Coils wound directly on an 18-tooth stator must not touch the stack's end face or creep into the air gap. Heights start at that face. The teeth are 4.5 wide and end at radius 33.5; the slots' feet lie at 18 and are lined with 0.2 film, which stands 0.6 proud along the flanks. Inside sits a carrier flange 33 across and 1.5 high. Each coil lies between 19 and 31.4 from the axis, in up to three layers of 0.85 mm wire; magnets turn at radius 34, and a circuit board lies at 4.3. Phase wires of 1.6 mm run round the inner edge, and lacing tape 1.25 x 0.3 must pass under the coil heads. It sees winding tension and 120 °C. Both ends take the same part, 24,000 a year.

PA6-GF30 stays stiff under tight wire at 120 °C, and a part with 18 arms is best injection moulded. It parts on the face that lies on the stack, so everything draws straight off.

A ring from 34 to 37.4 across clears the carrier's flange, and its 2.6 mm height gives the phase wires a shelf. From it an arm covers each tooth, 4.5 wide and 1.2 high, with 0.8 mm corners so that the wire bends without nicking its enamel.

Three layers on the arm reach 1.2 + 3 × 0.85 = 3.75. The outer lip is 3.8 high, just enough to hold them back and still 0.5 below the board. It is 6.4 wide and ends inside the stator's edge.

Pegs 2 mm long enter the lined slot feet; they centre the arms and hold the film. A groove 1.5 wide and 0.4 deep under each arm passes the tape.

The model, in build123d:

```python
"""End insulator."""

import math
from build123d import *

TEETH = 18
STATOR_D = 67
TOOTH_W = 4.5
SLOT_FOOT = 18
TOOTH_TIP = 31.6
HALF_PITCH = 180 / TEETH
LINER_T = 0.2
LINER_BEND_R = 0.2
LINER_LIP = 2.1  # under the tooth's tip
INSULATOR_BORE = 34
INSULATOR_RING_D = 37.4
INSULATOR_RING_H = 2.6
CROWN_H = 1.2
CROWN_CORNER_R = 0.8
LIP_FROM = TOOTH_TIP
LIP_T = 1
LIP_W = 6.4
LIP_H = 3.8
PEG_D = 38.4
PEG_L = 2
PEG_PLAY = 0.05  # inside the liner
TIE_GROOVE_W = 1.5
TIE_GROOVE_DEPTH = 0.4
MOULD_DRAFT = 0.7
ON_FLOOR = (Align.CENTER, Align.CENTER, Align.MIN)


def polar(radius, degrees):
    return radius * math.cos(math.radians(degrees)), radius * math.sin(math.radians(degrees))


def turned(x, y, degrees):
    c, s = polar(1, degrees)
    return x * c - y * s, x * s + y * c


def lean(height, degrees):
    return height * math.tan(math.radians(degrees))


def liner_outline(inset):
    """The corners of a liner's face that lies so far from the steel, from one lip round the slot's foot to the other."""
    flank = TOOTH_W / 2 + inset
    foot = (SLOT_FOOT + inset, lean(SLOT_FOOT + inset, HALF_PITCH) - flank / math.cos(math.radians(HALF_PITCH)))
    side = [foot, turned(TOOTH_TIP - inset, -flank, HALF_PITCH), turned(TOOTH_TIP - inset, -TOOTH_W / 2 - LINER_LIP, HALF_PITCH)]
    return [(x, -y) for x, y in side[::-1]] + side


def tie_grooves():
    """A lacing tape passes under a coil head in one of these."""
    with BuildPart() as grooves:
        with PolarLocations((INSULATOR_BORE + STATOR_D) / 4 - 0.5, TEETH, HALF_PITCH):
            Box((STATOR_D - INSULATOR_BORE) / 2, TIE_GROOVE_W, TIE_GROOVE_DEPTH, align=ON_FLOOR)
    return grooves.part


with BuildPart() as arm:
    with BuildSketch(Plane.YZ.offset(INSULATOR_BORE / 2 + 1)) as crown:
        Rectangle(TOOTH_W, CROWN_H, align=(Align.CENTER, Align.MIN))
        fillet(crown.vertices().group_by(Axis.Y)[-1], CROWN_CORNER_R)
    extrude(amount=LIP_FROM + LIP_T / 2 - INSULATOR_BORE / 2 - 1)
    with BuildSketch():  # the lip keeps the turns out of the air gap
        with Locations((LIP_FROM + LIP_T / 2, 0)):
            Rectangle(LIP_T, LIP_W)
    extrude(amount=LIP_H, taper=MOULD_DRAFT)
with BuildPart() as insulator:
    with BuildSketch(Plane.XZ):
        draft = lean(INSULATOR_RING_H, MOULD_DRAFT)
        Polygon((INSULATOR_BORE / 2, 0), (INSULATOR_RING_D / 2, 0), (INSULATOR_RING_D / 2 - draft, INSULATOR_RING_H), (INSULATOR_BORE / 2 + draft, INSULATOR_RING_H), align=None)
    revolve(axis=Axis.Z)
    with PolarLocations(0, TEETH, HALF_PITCH):
        add(arm.part)
    add(tie_grooves(), mode=Mode.SUBTRACT)
    with BuildSketch(mode=Mode.PRIVATE) as peg:  # the pegs hold the liners in the slots' feet, and centre each crown on its tooth
        Polygon(*liner_outline(LINER_T + PEG_PLAY), align=None)
        fillet(peg.vertices().group_by(Axis.X)[0], LINER_BEND_R)
    with BuildSketch():
        with PolarLocations(0, TEETH):
            add(peg.sketch)
        Circle(PEG_D / 2, mode=Mode.INTERSECT)
    extrude(amount=-PEG_L)

result = insulator.part
```
